- Joins a mower's blade disc to its motor shaft.
- Datum: the face the disc is screwed to, on the shaft axis, z up towards the motor.
- Shaft: 8 mm, ending at z = -2, with a flat 0.5 mm deep up to z = 11 and an M4 thread in its end. An 11 mm collar begins at z = 12.5.
- Disc: 3 mm thick below z = 0, bore 14.1 mm, three 4.4 mm holes on a 30 mm circle for M4 screws from below.
- A shield with a 45 mm opening is fitted and removed from below, past the hub; a motor pilot of 22 mm ends at z = 13.
- 2,800 rpm both ways; 0.3 N m peak, with blade strikes and hard braking.
- Must run true and come off for service.
- Wet grass.
- 100,000 a year.

At 2,800 rpm the disc must run true, and the load reverses at every braking. I therefore turn the hub from 6061-T6 bar, with pilot, disc face and bore cut in one chucking so that they share an axis.

The boss is 18 mm across and ends at z = 12.5 against the shaft's collar. The lower end is at z = -2.5, 0.5 mm beyond the shaft. A washer and screw in the shaft's end therefore pull the hub up against the collar rather than bottoming on the shaft.

Torque goes through an M4 set screw on the flat, at z = 8.5. 0.3 N m against the edge of its 2.5 mm flat tip, about 1.25 mm off the axis, is 240 N, and the boss wall gives it 5 mm of thread.

A 14 mm pilot centres the disc. The flange is 42 mm across, so the shield's opening passes over it with 1.5 mm to spare all round. At 5.5 mm thick it gives the three disc screws enough thread in aluminium.

The part in CadQuery (millimetres):

```python
"""Disc hub. z = 0 is the face that the disc is screwed to."""

import cadquery as cq

CHAMFER = 0.5
HUB_R = 21
HUB_T = 5.5
HUB_BOSS = (18, 12.5)
HUB_PILOT = (14, 2.5)
HUB_PCD = 30
SHAFT_D = 8
SET_SCREW_Z = 8.5

(boss, top), (pilot, low), c = HUB_BOSS, HUB_PILOT, CHAMFER

hub = (
    cq.Workplane("XZ")
    .polyline([
        (SHAFT_D / 2, -low),
        (pilot / 2 - c, -low),
        (pilot / 2, c - low),
        (pilot / 2, 0),
        (HUB_R, 0),
        (HUB_R, HUB_T),
        (boss / 2, HUB_T),
        (boss / 2, top - c),
        (boss / 2 - c, top),
        (SHAFT_D / 2 + c, top),
        (SHAFT_D / 2, top - c),
    ])
    .close()
    .revolve(360, (0, 0, 0), (0, 1, 0))
)

screws = (
    cq.Workplane("XY", origin=(0, 0, -1))
    .polarArray(HUB_PCD / 2, 60, 360, 3)
    .circle(4 / 2)
    .extrude(HUB_T + 2)
)
set_screw = cq.Workplane("YZ").center(0, SET_SCREW_Z).circle(4 / 2).extrude(boss)

result = hub.cut(screws).cut(set_screw)
```
